When a motorised rope pulls a walker's heel up, something has to hold the other end of the force on his right calf without sliding down, and this is the main cloth of it. The calf is a cone, 88 mm deep and 80 wide at 180 mm above the floor, 128 by 114 at 372 mm, and it is covered by a 3 mm foam liner. Two 38 mm webbing loops are sewn to the cloth with their seams between 330 and 364 mm, one behind and one in front; the rear one pulls down with up to 330 N. An upper wrap is sewn on at 372 mm, and a softer ankle cuff below, from 243 mm down, 6 mm lower in front and 6 higher behind. It has to open on the inner side of the shin, and allow for a calf that swells or shrinks a little. We make 20 a year, each to measure.

The calf narrows downward here, by 17 to 20 mm a side over 192 mm, so this piece alone would loosen as it slid. The upper wrap, closed above the calf's thickest part, has to hold it up, and that hold is to be tested. I cut this piece from the calf's own cone, in 2 mm woven cloth that doesn't stretch. It unrolls flat, so the laser can cut each wearer's size from his measurements and seal the edges.

At the rear loop, 330 N over 38 × 2 mm of cloth is 4.3 MPa, which leaves the seam as the thing to test.

The cloth runs from the cuff's seam to the upper wrap's, 135 mm high in front and 123 behind, and both loop seams lie inside it, ending 8 mm below its upper edge. It covers 340° and leaves a 20° gap on the inner side of the shin, so a thinner calf can still be drawn in tight before the edges meet. Closures and patches are sewn on, so the piece itself has no holes or slots.

CAD program (FreeCAD, mm):

```python
"""Calf wrap."""

import math
import FreeCAD as App
import Part
from FreeCAD import Vector

CALF = ((180, -6, -109, 44, 40), (372, 8, -104, 64, 57))
CLOTH, FOAM = 2, 3  # the laser seals the edges; seams are butted under a tape that is left out
WRAP_LOW, WRAP_SEAM = (243, -6, 0), (CALF[1][0], 0, 0)
WRAP_OPENING, TAKE_UP = 60, 20  # the wrap closes on the inner side of the shin, over the liner's end, and can be drawn in by so many degrees


def polar(angle, radius=1.0):
    return Vector(math.cos(math.radians(angle)), math.sin(math.radians(angle)), 0) * radius


def on(form, angle, z, lift=0.0):
    """The point that touches a form where it faces that way, lifted square off its face."""
    way = polar(angle)
    low, high = (Vector(x, y, h) + Vector(a * a * way.x, b * b * way.y, 0) * (1 / math.hypot(a * way.x, b * way.y)) for h, x, y, a, b in form)
    rise, along = (high - low) * (1 / (high.z - low.z)), polar(angle + 90)
    out = along.cross(rise)
    out.normalize()
    return low + rise * (z - low.z) + out * lift


def level(edge, angle):
    return edge[0] + edge[1] * polar(angle).x + edge[2] * polar(2 * angle).x


def band(form, start, end, low, high, lift, thick):
    """Cloth on a form between two angles and two edges."""
    steps = max(math.ceil((end - start) / 6), 6)
    sections = []
    for k in range(steps + 1):
        angle = start + (end - start) * k / steps
        corners = [on(form, angle, level(edge, angle), h) for edge, h in ((low, lift), (high, lift), (high, lift + thick), (low, lift + thick))]
        sections.append(Part.makePolygon(corners + corners[:1]))
    return Part.makeLoft(sections, True, False, False, 8)


ROUND_CALF = (WRAP_OPENING + TAKE_UP // 2, WRAP_OPENING - TAKE_UP // 2 + 360)

result = band(CALF, *ROUND_CALF, WRAP_LOW, WRAP_SEAM, FOAM, CLOTH)
Part.show(result)
```
